- Cross beam of a router gantry; the cutting head runs along its front.
- Datum: mid-length, mid-section.
- Supports under it at ±1240, each with four M12 screws: 50 behind and 15 ahead of the middle, ±45 along. They can only be driven from above.
- Front face: two rail seats, 40 wide and 2800 long, centred 100 above and below the middle, on flat metal.
- Top face: a rack seat from 39 to 69 ahead of the middle, on flat metal.
- End stops on the front at ±1345, four M6 each at ±14 along and ±18 up.
- Valve unit on the back: two M6 at 335 and 465 along, 45 up.
- Head 200 kg; cutting force 1070 N, up to 389 below the middle. Deflection at the tool under 0.1 mm.
- 200 a year.

Bending and twisting both count here, because the cutter works far below the beam. A closed box resists both: 180 x 280, welded from 10 mm S235 plate, 2820 mm long, then drilled in a jig.

The seats need flat metal over 240 mm of the front face, and on top out to 69 mm from the middle. A cold-formed hollow section of this size does not assure that. At a 10 mm wall, EN 10219 allows corners of 20 to 30 mm, and at 30 the rail seats would overhang the flat by 10 mm and the rack seat by 9.

So front and back are plates 280 mm wide, with top and bottom plates 160 mm wide between them. The front is flat over its whole height, which leaves 20 mm beyond each rail seat for its weld. The long edges of top and bottom are bevelled 6 mm at 45° on the outside, so that the seams still hold once they are ground flush. On top, the seam starts 74 mm from the middle, 5 clear of the rack seat. With its seats welded on, the beam is stress-relieved at 600 °C and straightened to 2 mm, which also deals with the pull of the four long seams.

At mid-span the head sags the beam by 0.03 mm. The cutting force bends it by 0.03 mm sideways, and twist adds about 0.01 mm at the tool.

The M12 heads bear inside on the bottom wall. Holes of 24 mm in the top wall let screws and driver through, clear of the rack seat. The 10 mm wall holds the M6 threads directly.

The model, in CadQuery:

```python
"""Beam."""

import cadquery as cq


def pair(half, middle=0):
    return [middle - half, middle + half]


CLEAR = {3: 3.4, 4: 4.5, 5: 5.5, 6: 6.6, 8: 9, 10: 11, 12: 13.5, 16: 17.5}
STOP_HOLES = (pair(14), pair(18))
BEAM_VALVES_AT = (0, 400, 45)
BEAM_W = 180
BEAM_H = 280
BEAM_WALL = 10
BEAM_L = 2820
UPRIGHT_Y = 1240
HEAD_BOLTS = ((-50, 15), pair(45))
Y_STOP_AT = 1345
UNIT_HOLES = pair(65)


def holes(plane, origin, points, d, depth):
    """Holes that run from the plane along its normal; at a thread's own size they are tapped."""
    return cq.Workplane(plane, origin=origin).pushPoints(points).circle(d / 2).extrude(depth)


def plate_box(w, h, wall, length):
    """Front and back plates over the full height, top and bottom between them; the seams are ground flush."""
    return (
        cq.Workplane("XZ")
        .rect(w, h)
        .rect(w - 2 * wall, h - 2 * wall)
        .extrude(length / 2, both=True)
    )


BEAM_BOLTS = [(x, y + dy) for y in pair(UPRIGHT_Y) for x in HEAD_BOLTS[0] for dy in HEAD_BOLTS[1]]
VALVE_HOLES = [(BEAM_VALVES_AT[1] + dy, BEAM_VALVES_AT[2]) for dy in UNIT_HOLES]
Y_STOP_HOLES = [(y + dy, z) for y in pair(Y_STOP_AT) for dy in STOP_HOLES[0] for z in STOP_HOLES[1]]

result = (
    plate_box(BEAM_W, BEAM_H, BEAM_WALL, BEAM_L)
    .cut(holes("XY", (0, 0, -BEAM_H / 2), BEAM_BOLTS, CLEAR[12], BEAM_WALL))
    .cut(holes("XY", (0, 0, BEAM_H / 2), BEAM_BOLTS, 24, -BEAM_WALL))  # for screws and driver
    .cut(holes("YZ", (-BEAM_W / 2, 0, 0), VALVE_HOLES, 6, BEAM_WALL))
    .cut(holes("YZ", (BEAM_W / 2, 0, 0), Y_STOP_HOLES, 6, -BEAM_WALL))
)
```
